On a tracked carrier, a roller under the top run of each track sits on a block that slides up the hull wall to tighten the track. Something on the wall must guide that block and hold the screw that lifts it.

- Datum: the wall's outer face, the roller's upright centre line, and height above ground.
- The block is 36 mm wide and 29 mm thick. Its top moves between 309 and 319 mm.
- The M8 lifting screw stands upright on the centre line, 13 mm from the wall. Its washer is 16 mm across, and washer and head need 7 mm of height.
- The track's edge runs 28 mm from the wall. The lid's top is at 350 mm.
- The screw pulls with about 200 N while the track is set. Another screw clamps the block afterwards.
- The wall is 2.5 mm mild steel. Mud and water reach the place.
- 400 a year.

One folded piece can both guide the block and carry the screw: a U of 3 mm mild steel, open downward and welded to the wall.

Inside it is 37.2 mm wide, 0.6 mm more than the block on each side, so the block slides but cannot turn far. The legs are 38 mm long. With the top at 335 mm they reach down to 297 mm and still overlap the block by 12 mm at its lowest.

The U stands 24 mm off the wall, which leaves 4 mm to the track's edge. Its top has a 9 mm hole for the screw, 13 mm from the wall. Beside that hole 15 mm of width remains: 200 N at the middle of the 37.2 mm span gives 83 MPa.

It is laser cut and folded twice. The U is narrow for its long legs, so the second fold needs a gooseneck punch that the first leg can swing into.

The model, in CadQuery:

```python
"""Roller bracket. X runs along the wall from the roller's centre line, Y up from the bracket's top (335 mm above ground), Z out from the wall's outer face."""

import cadquery as cq

CLEAR = {3: 3.4, 4: 4.5, 5: 5.5, 6: 6.6, 8: 9, 10: 11}  # ISO 273 clearance holes
SLIDE_W = 36
SLIDE_PLAY = 0.6
BRACKET_H = 38
BRACKET_D = 24
BRACKET_T = 3
BRACKET_SCREW_Y = 13


def block(width, height, r):
    """A block standing on the bracket's lower end, with its two upper corners rounded to r."""
    return (
        cq.Workplane("XY", origin=(0, -BRACKET_H, 0))
        .box(width, height, BRACKET_D, centered=(True, False, False))
        .edges("|Z and >Y")
        .fillet(r)
    )


half = SLIDE_W / 2 + SLIDE_PLAY + BRACKET_T
bracket = block(2 * half, BRACKET_H, 2 * BRACKET_T).cut(
    block(2 * (half - BRACKET_T), BRACKET_H - BRACKET_T, BRACKET_T)
)
screw_hole = (
    cq.Workplane("XZ")
    .center(0, BRACKET_SCREW_Y)
    .circle(CLEAR[8] / 2)
    .extrude(BRACKET_T)
)

result = bracket.cut(screw_hole)
```
